Along each long side of a loading stand, at its top, this member joins two legs of 30 mm square steel tube whose facing sides are 440 mm apart. A 6 mm thick strip lies on it and is held down by four M5 screws from above, at -140, -80, 37 and 212 mm from the member's middle, and a 30 mm cross member meets its inner side at 25 mm. It should bear an operator leaning on it with 500 N at mid-span, indoors, and the yearly need is 40.

The legs are steel tube, so I use the same 30 x 30 x 2 section in S235, sawn square to 440 and welded between them. All faces then lie flush.

With 500 N in the middle, the bending moment is at most 500 x 440 / 4 = 55 N m. The section's modulus is about 1,910 mm³, which gives 29 MPa, or about 31 with the small hole that sits in the underside at mid-span. The rail sags 0.15 mm.

A 2 mm wall holds only two and a half turns of an M5 thread. So the top has four 7 mm holes for rivet nuts, at the strip's screw positions. They are set after welding and coating, which keeps their threads clean. The last hole lies 8 from the rail's end and still keeps 4.5 of wall beyond its edge.

The model, in build123d:

```python
"""Top rail."""

from build123d import *

UP, DOWN = (0, 0, 1), (0, 0, -1)
PX = (1, 0, 0)
PY = (0, 1, 0)
STAND_L = 500
TUBE, TUBE_WALL, TUBE_R, VENT = 30, 2, 2, 3
LONG_RAIL = STAND_L - 2 * TUBE
STRIP_SIDE_X = (-140, -80, 37, 212)
RIVET_NUT_D = 7


def span(width, middle=0):
    return middle - width / 2, middle + width / 2


def on_y(points, y):
    return [(x, y, z) for x, z in points]


def facing(point, way):
    return Plane(origin=point, z_dir=way).location


STANDING = (Align.CENTER, Align.CENTER, Align.MIN)


def bosses(points, way, d, length, mode=Mode.ADD):
    with Locations(*[facing(p, way) for p in points]):
        Cylinder(d / 2, length, align=STANDING, mode=mode)


def holes(points, way, d, depth):
    bosses(points, way, d, depth, Mode.SUBTRACT)


def along(sketch, x, mode=Mode.ADD):
    """A y-z sketch, from one x to another."""
    extrude(Plane.YZ.offset(x[0]) * sketch, x[1] - x[0], dir=PX, mode=mode)


def tube_section():
    with BuildSketch() as section:
        RectangleRounded(TUBE, TUBE, TUBE_R)
        Rectangle(TUBE - 2 * TUBE_WALL, TUBE - 2 * TUBE_WALL, mode=Mode.SUBTRACT)
    return section.sketch


length = LONG_RAIL
top = STRIP_SIDE_X
side = ()

with BuildPart() as rail:
    along(tube_section(), span(length))
    holes([(0, 0, -TUBE / 2)], UP, VENT, TUBE_WALL)  # vent for welding
    if top:
        holes([(x, 0, TUBE / 2) for x in top], DOWN, RIVET_NUT_D, TUBE_WALL)
    if side:
        holes(on_y(side, -TUBE / 2), PY, RIVET_NUT_D, TUBE_WALL)

result = rail.part
```
